One carrier must hold about 4 kg of electronics in a vehicle that shakes, and lift out with everything on it. Datum: x aft from the sprocket axis, y right from the middle.

It rests on four M6 rubber mounts at (-112, ±205) and (362, ±256).

Units, by centre, with M4 screws along x unless noted:
- computer (0, -165), four at 188 x 118
- network switch (-10, 0), 188 apart
- radio (-20, 130), 138 apart
- positioning receiver (190, 215), 118 apart
- safety relay (228, -215), 228 apart

Two circuit boards are centred at (250, ±58), each on six M3 standoffs at x offsets -65, 0 and 65, y offsets ±45. Their cover has four M4 screws, 130 x 256, about (250, 0).

Cables rise behind x = 383, and hoses outside y = ±320. Once it is in, nobody can reach underneath. 40 a year.

Since no hand gets underneath, every thread has to be in the tray itself. That settles the thickness: 4.76 mm gives an M4 screw nearly seven turns, so there are no nuts or inserts. Aluminium 6061-T6 takes a clean thread at low weight.

The tray is a flat plate, 510 x 540 mm, which holds all the screw patterns and stays 3 mm clear of the cables. Flat plate needs only the laser, drill and tap.

Twelve windows lie under the units and between them, away from every thread. They take out about 1.1 kg and leave some 2.4 kg. The remaining strips run between the screw rows and the mounts.

The four mount holes are 6.6 mm clearance holes, so the screws go in from above and the loaded tray comes off after four of them.

CAD program (CadQuery, mm):

```python
"""Electronics tray."""

import cadquery as cq

PLATE_5 = 4.76
CLEAR = {3: 3.4, 4: 4.5, 5: 5.5, 6: 6.6, 8: 9, 10: 11, 12: 13.5, 16: 17}
TRAY_X = (-130, 380)
TRAY_Y = 270
ISOLATORS = [(x, s * y) for x, y in ((-112, 205), (362, 256)) for s in (-1, 1)]
UNITS = {"Motor controller": (200, 136, 56, 6, 7), "Converter": (120, 130, 48, 5, 3), "Main fuse": (120, 40, 36, 5, 2), "Auxiliary fuse": (80, 26, 24, 4, 2), "Contactor": (120, 60, 56, 5, 5),
         "Computer": (200, 130, 60, 4, 6), "Ethernet switch": (200, 70, 36, 4, 8), "Radio": (150, 90, 34, 4, 3), "Positioning receiver": (130, 64, 30, 4, 3), "Safety relay": (240, 56, 60, 4, 12),
         "Return bar": (120, 30, 20, 5, 4), "Inertial unit": (64, 40, 24, 4, 1)}
ON_TRAY = [("Computer", 0, -165), ("Ethernet switch", -10, 0), ("Radio", -20, 130), ("Positioning receiver", 190, 215), ("Safety relay", 228, -215)]
BOARD_POSTS = [(x, s * y) for x, y in ((-65, 45), (0, 45), (65, 45)) for s in (-1, 1)]
BOARD_AT = {"Controller board": (250, -58), "Fuse board": (250, 58)}
COVER_X = 250
COVER_SCREWS = (130, 256)


def corners(size, at=(0, 0)):
    return [(at[0] + i * size[0] / 2, at[1] + j * size[1] / 2) for i in (-1, 1) for j in (-1, 1)]


def slab(size, r, low, high, at=(0, 0)):
    """A rectangle with round corners, extruded."""
    return cq.Workplane("XY", origin=(at[0], at[1], low)).rect(*size).extrude(high - low).edges("|Z").fillet(r)


def pierce(body, points, d):
    """Holes square through the plate."""
    return body.faces(">Z").workplane(origin=(0, 0, PLATE_5)).pushPoints(points).hole(d)


def unit_screws(name, at=(0, 0)):
    l, w, _, d, _ = UNITS[name]
    if w > 100:
        return corners((l - 2 * d - 4, w - 2 * d - 4), at)
    return [(at[0] + s * (l / 2 - d - 2), at[1]) for s in (-1, 1)]


def board_posts(at):
    return [(at[0] + x, at[1] + y) for x, y in BOARD_POSTS]


tray = slab((TRAY_X[1] - TRAY_X[0], 2 * TRAY_Y), 12, 0, PLATE_5, (sum(TRAY_X) / 2, 0))
tray = pierce(tray, ISOLATORS, CLEAR[6])
for at, size in (((5, 220), (190, 70)), ((135, 0), (46, 330)), ((0, -165), (140, 90)), ((-10, 0), (150, 40)), ((-20, 130), (100, 56)), ((228, -215), (190, 36)), ((282, -58), (50, 70)), ((282, 58), (50, 70)), ((218, -58), (50, 70)), ((218, 58), (50, 70)), ((0, -66), (170, 44)), ((305, 195), (70, 70))):
    tray = tray.cut(slab(size, 12, -1, PLATE_5 + 1, at))
for name, x, y in ON_TRAY:
    tray = pierce(tray, unit_screws(name, (x, y)), UNITS[name][3])
tray = pierce(tray, [p for at in BOARD_AT.values() for p in board_posts(at)], 3)
tray = pierce(tray, corners(COVER_SCREWS, (COVER_X, 0)), 4)

result = tray
```
